A robot car's ranging head turns with the case of a 9 g servo that hangs shaft down. This is the left of two halves that hold the case. Datum: the shaft's axis and the servo's collar face; x forward, y left, z up, in mm.

- Servo body: x -6.1 to 16.7, y ±6.1, up to z 26.7. Its ears reach x -10.9 to 21.5, between z 8.3 and 10.8.
- The right half has pilots for 2 mm tapping screws at x -9.7 and 20.3, z 13.9.
- A ranger board, 45 wide and 20 high, is glued across the front at x 23.6, centred at z 9.8. A chip on its back reaches up to z 4.8. Its plug stands upright behind it, x 21.1 to 23.6, y ±5, z 22.3 to 36.3.
- Later a camera cradle tilts about x 29, z 32.4. Its ear has a 5 mm hole and lies between y 16.8 and 19. A second servo of the same size then lies across the head, its shaft on that axis and its long end to the rear, out to y 13.4.

10,000 a year; indoor use.

One half has to grip a servo, offer a glue face and carry a pivot, so it is moulded in ABS with 2 mm walls.

A bar lies along the servo's side, with a post at each end slotted for the ears, which fixes the height. The posts stop 0.2 mm short of the middle plane. The two halves therefore never meet, and the screws squeeze the servo's case. The screw heads sit deep in the posts, in 4 mm wells open to the outside.

The lower edge is at z 5.8, 1 mm above the ranger's chip. The front post is 11.3 mm high and ends at x 23.6 as the glue face, flat over the 9.3 mm above its rounded foot.

Above the bar the wall steps outward to an arm whose outer face is at y 16. Its inner face at y 14 leaves 0.6 mm beside the second servo. The arm leans forward to a 4.8 mm pin, 3.6 mm long, for the cradle's ear. A 0.6 mm shoulder keeps the ear off the arm, and the pin is cored from behind against sinking. A window lightens the arm, and two small ribs stiffen the step.

The pin stands at z 37.4, 5 mm above the brief's axis. On the brief's axis, with the cradle level, the second servo's underside would be at z 26.3, 0.4 mm below the first servo's top, and its rear ear, which ends 21.5 mm behind the axis, would sink further as the camera looks up. On the higher pin the camera can look up by 12°: the ear's lower corner is 21.5 sin 12° + 6.1 cos 12° = 10.4 mm below the axis, and the first servo's top 10.7 mm. The right half's designer is asked to raise the seat for the second servo's horn, and the top of that arm, by the same 5 mm before the moulds are cut, and the lead engineer to agree the new axis.

The ranger's plug is still in the second servo's way. At any tilt the servo's half width of 6.1 mm reaches back to x 23 at the plug's top, 0.6 mm into it: before the cradle goes on, the ranger's pins must come off and its leads be soldered to the board and kept below z 20.

CAD program (CadQuery, mm):

```python
"""Left clamp. It takes the screws' heads and has the pin for the tilt cradle."""

from math import atan, tan
import cadquery as cq

SIDES = (1, -1)
M2_HOLE = 2.2
TAPPING_SEAT = 4
SERVO_L = 22.8
SERVO_W = 12.2
SERVO_NEAR = 6.1
SERVO_EARS = 32.3
SERVO_Z = dict(deck=4, ear=8.3, ear_top=10.8, lead=23, top=26.7)  # above the collar's face
SERVO_MIDDLE = SERVO_L / 2 - SERVO_NEAR
CLAMP_LIFT = 5.8  # the clamp's lower edge above the collar's face
CLAMP_L, CLAMP_WALL, CLAMP_BAR_H, CLAMP_STEP, CLAMP_POST_L, CLAMP_POST_H = 36.6, 2, 7.5, 4.5, 6.7, 11.3
CLAMP_FRONT, CLAMP_REAR = SERVO_MIDDLE + CLAMP_L / 2, SERVO_MIDDLE - CLAMP_L / 2
CLAMP_IN = SERVO_W / 2
CLAMP_ARM_Y, CLAMP_ROUND = 16, 2  # outer face of each arm: a second servo fits between the two
CLAMP_SCREWS, CLAMP_SCREW_Y = [(SERVO_MIDDLE + end * 15, 8.1) for end in SIDES], 1.4
CLAMP_GAP, EAR_PLAY = 0.4, 0.3  # the halves stay apart, so that the screws squeeze the servo
CLAMP_RIBS = (13, -2.4)
PIVOT, PIVOT_R, ARM_KNEE = (29, 31.6), 5, (14, 35)  # so high that a second servo tilts clear of the first
PIVOT_PIN_D = 4.8
PIVOT_PIN_L = 3.6
PIVOT_SHOULDER = 0.6
ARM_WINDOW = [(18, 13.5), (18, 22.5), (12.8, 22.2), (3.3, 15), (3.3, 13.5)]


def clamp_section(inner):
    """The bar, the sloping step and the arm, from the outer faces in to y = inner of the bar."""
    bar, knee, top = CLAMP_IN + CLAMP_WALL, CLAMP_BAR_H + CLAMP_STEP, PIVOT[1] + 2 * PIVOT_R
    thick, bend = bar - inner, CLAMP_WALL * tan(atan((CLAMP_ARM_Y - bar) / CLAMP_STEP) / 2)
    points = [(bar, 0), (bar, CLAMP_BAR_H), (CLAMP_ARM_Y, knee), (CLAMP_ARM_Y, top), (CLAMP_ARM_Y - thick, top), (CLAMP_ARM_Y - thick, knee + bend),
              (inner, CLAMP_BAR_H + bend), (inner, 0)]
    return cq.Workplane("YZ").polyline(points).close().extrude(2 * CLAMP_L, both=True)


def clamp_half():
    """The pan axis is z, the lower edge lies on z = 0, and the two halves face each other across y = 0."""
    bar, (x, z) = CLAMP_IN + CLAMP_WALL, PIVOT
    window = (
        cq.Workplane("XZ")
        .polyline(ARM_WINDOW).close()
        .extrude(2 * CLAMP_ARM_Y, both=True)
        .edges("|Y").fillet(0.8)
    )
    outline = (
        cq.Workplane("XZ")
        .polyline([(CLAMP_REAR, 0), (CLAMP_FRONT, 0), (CLAMP_FRONT, z - PIVOT_R), (x, z - PIVOT_R), (x, z + PIVOT_R), ARM_KNEE,
                   (CLAMP_REAR, CLAMP_POST_H)])
        .close()
        .extrude(2 * CLAMP_ARM_Y, both=True)
        .edges("|Y")
        .filter(lambda e: e.Center().x < x - 0.01 and abs(e.Center().z - CLAMP_POST_H) > 1)
        .fillet(CLAMP_ROUND)
        .union(cq.Workplane("XZ").center(x, z).circle(PIVOT_R).extrude(2 * CLAMP_ARM_Y, both=True))
        .cut(window)
    )

    # the posts, with slots for the servo's ears
    end = CLAMP_L / 2
    slot_z = (SERVO_Z["ear"] + SERVO_Z["ear_top"]) / 2 - CLAMP_LIFT
    slot = (
        cq.Workplane("ZX", origin=(SERVO_MIDDLE, 0, slot_z))
        .rect(SERVO_Z["ear_top"] - SERVO_Z["ear"] + EAR_PLAY, SERVO_EARS + EAR_PLAY)
        .extrude(CLAMP_IN, taper=0.55)
    )
    posts = (
        cq.Workplane("XZ", origin=(SERVO_MIDDLE, CLAMP_ARM_Y, 0))
        .moveTo(end - CLAMP_POST_L, 0)
        .lineTo(end - CLAMP_ROUND, 0)
        .tangentArcPoint((end, CLAMP_ROUND), relative=False)
        .lineTo(end, CLAMP_POST_H)
        .lineTo(end - CLAMP_POST_L, CLAMP_POST_H)
        .close()
        .extrude(CLAMP_ARM_Y - CLAMP_GAP / 2, taper=0.55)
        .mirror("YZ", (SERVO_MIDDLE, 0, 0), union=True)
        .intersect(clamp_section(-CLAMP_ARM_Y))
        .cut(slot)
    )

    half = clamp_section(CLAMP_IN).intersect(outline).union(posts)
    for rib in CLAMP_RIBS:
        half = half.union(
            cq.Workplane("YZ", origin=(rib, 0, 0))
            .polyline([(bar, CLAMP_BAR_H - 3), (bar + 4, CLAMP_BAR_H + 2.6), (bar, CLAMP_BAR_H + 0.5)])
            .close()
            .extrude(0.6, both=True)
        )
    return half


Y_DIR = cq.Vector(0, 1, 0)
pivot = cq.Vector(PIVOT[0], CLAMP_ARM_Y, PIVOT[1])

clamp = (
    clamp_half()
    .union(cq.Workplane("ZX", origin=pivot.toTuple()).circle(PIVOT_R - 1.2).extrude(PIVOT_SHOULDER))
    .union(cq.Workplane(obj=cq.Solid.makeCone(PIVOT_PIN_D / 2, PIVOT_PIN_D / 2 - 0.1, PIVOT_PIN_L, pivot, Y_DIR)))
    .faces(">Y").edges().chamfer(0.4)
    # cored from behind
    .cut(cq.Workplane(obj=cq.Solid.makeCone(1.2, 1.1, CLAMP_WALL + 1.6, pivot - Y_DIR * CLAMP_WALL, Y_DIR)))
)
for x, z in CLAMP_SCREWS:
    seat = cq.Solid.makeCone(TAPPING_SEAT / 2, TAPPING_SEAT / 2 + 0.15, CLAMP_ARM_Y - CLAMP_SCREW_Y,
                             cq.Vector(x, CLAMP_SCREW_Y, z), Y_DIR)
    hole = cq.Workplane("ZX", origin=(x, 0, z)).circle(M2_HOLE / 2).extrude(CLAMP_SCREW_Y)
    clamp = clamp.cut(cq.Workplane(obj=seat)).cut(hole)

result = clamp
```
